A wheelchair's rear frame has an arm on each side that rises forward from a cross tube to a hinge pin. The corner under the arm needs stiffening; this part does that.

Side view, with zero at the top front edge of the cross tube, x forward, z up:
- The cross tube's front face runs from z = 0 down to -30.
- The arm's flat underside is at z = 7 above that face and rises forward at 17.5 degrees. The arm is 25 mm wide, 30 high, with 6 mm walls.
- A 3 mm drain hole in the underside, at x = 3, must stay open.
- A 10 mm axle plate laps the arm's outer side and the cross tube's end, and ties the two together. Its front edge slopes from x = 9 at z = -24 to x = 35 at the arm's underside.
- The hinge pin is at x = 423, z = 167. In a bump it pushes the arm with 1,860 N rearward and 380 N upward.

Both tubes are welded 6061, good for 110 MPa beside a weld. Outdoor use, 80 pieces a year.

Without support the arm bends most at its root, where the bump gives about 130 MPa in metal that is good for 110. A gusset moves the critical section forward, where the pin's lever is shorter and the stress falls to about 90 MPa.

I cut it from 10 mm 6061 plate by laser, so that it welds to both tubes. At 10 mm it stands well inside the arm's 25 mm, with 7.5 mm on each side for a fillet. But along the whole foot and the first 25 mm under the arm, the axle plate closes the outer side to a slot 7.5 mm wide, and a TIG torch needs 10 or more. With square edges the part would get only its inboard fillet there. So the foot and the first 35 mm under the arm have a 45 degree bevel, 8 mm deep, on the inboard face, and are welded from that side. The last 10 mm of it let the outer fillet start clear of the axle plate; from there to the toe the edge is square, with a fillet on each side. The bevel is milled after the laser cut. Left and right pieces differ: the program draws the left one, and the right one is its mirror image, 40 of each a year.

Its foot takes 23 mm of the cross tube's front face. Its upper edge follows the arm for 140 mm at 17.5 degrees and tapers to a 6 mm toe, so the stiffness fades out instead of ending in a step. The corner between foot and arm is cut off, and the weld starts about 6 mm ahead of the drain hole.

The model, in CadQuery:

```python
"""Left arm gusset; the right one is its mirror image. Stands on the cross tube's front face and runs under the arm, clear of the arm's drain.

The origin is the rear axle, with x forward, y up and z inboard through the plate; the cross tube's top front edge is at x = 83, y = 27."""

import cadquery as cq

TYRE_R, OMNI_R, WHEELBASE = 330, 200, 550
POST_LEAN = 10
REAR_PITCH = 9
ARM_SLOPE = 26.5
AXLE_AHEAD, AXLE_BELOW = 76, 232  # the front axle, along the leg posts from the knee, where they meet the chair's seat rails
FOLD_BELOW = 108
LUG_REACH = 28
ARM_BOX_H = 30
CROSS_BOX_W, CROSS_BOX_H, CROSS_BOX_WALL = 50, 30, 6
TUBE_CORNER = 1
ARM_DROP = 10
ARM_REAR = -460
CROSS_X = 58
CROSS_Z = 12
NOSE_ROOT = CROSS_X + CROSS_BOX_W / 2
ARM_GUSSET_X, ARM_GUSSET_T, ARM_GUSSET_TOE = -300, 10, 6  # where it ends under the arm
BEVEL, BEVEL_RUN = 8, 35  # its depth, and its length under the arm, 10 past the axle plate
LEG = cq.Location((0, 0, TYRE_R), (0, 1, 0), POST_LEAN) * cq.Location((-AXLE_AHEAD, 0, AXLE_BELOW))  # at the knee, z up the posts
FOLD = LEG * cq.Location((-LUG_REACH, 0, -FOLD_BELOW))
ARM = cq.Location(FOLD.toTuple()[0], (0, 1, 0), -ARM_SLOPE) * cq.Location((0, 0, -ARM_DROP))
TO_REAR = cq.Location((0, 0, 0), (0, 1, 0), REAR_PITCH) * cq.Location((WHEELBASE, 0, -OMNI_R))  # into the rear axle's frame


def point(frame, x=0, z=0):
    """A point of a frame, as x and y of the plate."""
    px, _, pz = (frame * cq.Location((x, 0, z))).toTuple()[0]
    return cq.Vector(px, pz, 0)


underside = TO_REAR * ARM * cq.Location((0, 0, -ARM_BOX_H / 2))
root, tip, toe = point(underside, ARM_REAR + 20), point(underside, ARM_GUSSET_X), point(underside, ARM_GUSSET_X, z=-ARM_GUSSET_TOE)
foot = [
    cq.Vector(NOSE_ROOT, CROSS_Z + CROSS_BOX_H / 2 - TUBE_CORNER, 0),
    cq.Vector(NOSE_ROOT, CROSS_Z - CROSS_BOX_H / 2 + CROSS_BOX_WALL, 0),
]

aft = (root - tip).normalized()  # along the arm, toward the cross tube
toe_edge = toe + cq.Vector(0, 0, ARM_GUSSET_T / 2)

gusset = (
    cq.Workplane("XY")
    .polyline([root, *foot, toe, tip])
    .close()
    .extrude(ARM_GUSSET_T)
    .edges("|Z")
    .filter(lambda e: (e.Center() - toe_edge).Length > 1)
    .fillet(0.5)
    .edges(cq.selectors.NearestToPointSelector(toe_edge.toTuple()))
    .fillet(3)
)

# Foot and arm edge are welded from inboard, where the axle plate bars the torch from the outer side; both cuts run out over the cut corner
for start, way in (
    (cq.Vector(NOSE_ROOT, root.y, 0), cq.Vector(0, -1, 0)),
    (root - aft * BEVEL_RUN, aft),
):
    bevel = (
        cq.Workplane(cq.Plane(origin=start, xDir=cq.Vector(-way.y, way.x, 0), normal=way))
        .polyline([(-1, ARM_GUSSET_T - BEVEL - 1), (BEVEL + 1, ARM_GUSSET_T + 1), (-1, ARM_GUSSET_T + 1)])
        .close()
        .extrude(BEVEL_RUN + 25)
    )
    gusset = gusset.cut(bevel)

result = gusset
```
